Sixteen grippers hang under the rim of a turning tool disc. Between each pair is a gap through which chips and coolant would reach the gripper springs. Design a guard for that gap. Radii are from the disc's axis.

- The disc is steel, 6 mm thick, with its rim at 354 mm. Between grippers its underside is free, and its top can be reached.
- The gripper fingers fill the first 16 mm below the disc.
- Each neighbouring finger has a thin skirt. Shut, it ends 17.6 mm from the gap's centreline, and reaches a radius of 334.3 mm. Open, it comes within 12.2 mm.
- At a radius of 336 mm, the opened jaws come within 22 mm of the centreline.
- There is no working load, only splash, chips and the odd knock.
- The guard must not twist into a finger's path.
- It is seen from outside.
- Yearly quantity: 3,200.

At 3,200 a year a die pays for itself, and it gives a thin curved wall, a boss and a peg in one shot. I use A380 with 1.5 degrees of draft, and paint it black.

The wall is an apron 3 mm thick and 40 mm wide, curved about the disc's axis. It hangs 16 mm down, as deep as the fingers. Its inner face is at 335.5 mm, about 1 mm outside the skirts, and it overlaps each shut skirt by about 2 mm. A chip from outside therefore finds no straight way in, and nothing rubs. The edges, at 20 mm, stay 2 mm clear of the opened jaws.

One M5 screw from above holds the guard, in a 9 mm boss tapped 11.5 mm deep. A single screw would let it turn, so a 3 mm peg enters the disc 18 mm further in. A sloping gusset, 3.5 mm wide, carries the peg and braces the apron.

CAD program (OpenSCAD, mm):

```openscad
// Rim guard. The origin is on the screw's axis, at the disc's underside,
// 345 mm from the disc's axis; x points outwards and z up.

$fn = 96;

PITCH = 0.8;  // M5
GUARD_R = 345;
GUARD_H = 16;
GUARD_W = 40;
GUARD_DRAFT = 1.5;
APRON_X = -6.5;
APRON_T = 3;
GUARD_BOSS_D = 9;
GUARD_BOSS_H = 17.5;
GUARD_RIB_W = 6.5;
GUARD_RIB_L = 6;
GUARD_PEG = 18;
GUARD_PEG_D = 3;
GUARD_PEG_DEPTH = 3;
GUARD_THREAD_L = 11.5;
GUSSET_L = 22;
GUSSET_T = 3.5;
FILLET = 0.8;
STEPS = 24;  // segments per arc of the plan
eps = 0.01;

back = APRON_X - APRON_T;
low = -GUARD_BOSS_H - 0.5;

// Arc between two directions of the outward normal; r is negative where the
// outline is hollow. The outline moves inwards by inset.
function arc(c, r, from, to, inset, skip = 0) =
    [for (i = [skip : STEPS - skip])
        let (a = from + (to - from) * i / STEPS)
        c + (r - inset) * [cos(a), sin(a)]];

// Point at height y on a circle of radius r about [x, 0]
function on_circle(x, r, y) = [x + sqrt(r * r - y * y), y];

// The plan's half at y > 0, from the rib's end to the gusset's end
function half_plan(inset) =
    let (
        f = FILLET,
        boss_r = GUARD_BOSS_D / 2,
        front_r = GUARD_R + APRON_X,
        back_r = GUARD_R + back,
        rib_y = GUARD_RIB_W / 2,
        gusset_y = GUSSET_T / 2,
        end_y = GUARD_W / 2 - f,
        rib_a = asin((rib_y + f) / (boss_r + f)),
        gusset_a = 180 - asin((gusset_y + f) / (boss_r + f)),
        front_a = asin((gusset_y + f) / (front_r + f)),
        front_end_a = asin(end_y / (front_r - f)),
        back_end_a = 180 + asin(end_y / (back_r + f)),
        back_a = 180 + asin((gusset_y + f) / (back_r - f)),
        boss_fillet = on_circle(0, boss_r + f, gusset_y + f)
    )
    concat(
        // rib
        arc([GUARD_RIB_L - f, rib_y - f], f, 0, 90, inset),
        arc(on_circle(0, boss_r + f, rib_y + f), -f, 90, rib_a, inset),
        // boss
        arc([0, 0], boss_r, rib_a, gusset_a, inset, 1),
        arc([-boss_fillet[0], boss_fillet[1]], -f, gusset_a, 90, inset),
        // apron
        arc(on_circle(-GUARD_R, front_r + f, gusset_y + f), -f, 90, front_a, inset),
        arc([-GUARD_R, 0], front_r, front_a, front_end_a, inset, 1),
        arc(on_circle(-GUARD_R, front_r - f, end_y), f, front_end_a, 90, inset),
        arc(on_circle(-GUARD_R, back_r + f, end_y), f, 90, back_end_a, inset),
        arc([-GUARD_R, 0], -back_r, back_end_a, back_a, inset, 1),
        arc(on_circle(-GUARD_R, back_r - f, gusset_y + f), -f, back_a, 90, inset),
        // gusset
        arc([-GUSSET_L + f, gusset_y - f], f, 90, 180, inset)
    );

function plan(inset) =
    let (half = half_plan(inset), n = len(half))
    concat(half, [for (i = [n - 1 : -1 : 0]) [half[i][0], -half[i][1]]]);

module drafted_plan() {
    top = plan(0);
    bottom = plan(GUARD_BOSS_H * tan(GUARD_DRAFT));
    n = len(top);
    polyhedron(
        points = concat(
            [for (p = top) [p[0], p[1], 0]],
            [for (p = bottom) [p[0], p[1], -GUARD_BOSS_H]]
        ),
        faces = concat(
            [[for (i = [n - 1 : -1 : 0]) i]],
            [[for (i = [0 : n - 1]) n + i]],
            [for (i = [0 : n - 1]) [i, (i + 1) % n, n + (i + 1) % n]],
            [for (i = [0 : n - 1]) [i, n + (i + 1) % n, n + i]]
        ),
        convexity = 6
    );
}

module trim() {
    rotate([90, 0, 0])
        linear_extrude(2 * GUARD_W, center = true)
            polygon([
                [-GUSSET_L - 1, 0],
                [back - 2, -GUARD_H],
                [APRON_X + 1.5, -GUARD_H],
                [APRON_X + 2.5, low],
                [-GUSSET_L - 1, low]
            ]);
}

module bore(d, depth) {
    translate([0, 0, -depth])
        cylinder(d = d, h = depth + eps);
}

// A blind hole that ends in the drill's point.
module drill(d, depth) {
    rotate_extrude()
        polygon([
            [0, eps],
            [0, -depth - d / 2 / tan(59)],
            [d / 2, -depth],
            [d / 2, eps]
        ]);
}

module tap(d, depth, pitch) {
    bore(d, depth);
    drill(round((d - pitch + 0.01) * 10) / 10, depth + 3 * pitch);
}

module guard() {
    difference() {
        union() {
            difference() {
                drafted_plan();
                trim();
            }
            translate([-GUARD_PEG, 0, -eps])
                cylinder(r1 = GUARD_PEG_D / 2, r2 = 0.45 * GUARD_PEG_D,
                         h = GUARD_PEG_DEPTH - 0.5 + eps);
        }
        tap(5, GUARD_THREAD_L, PITCH);
    }
}

guard();
```
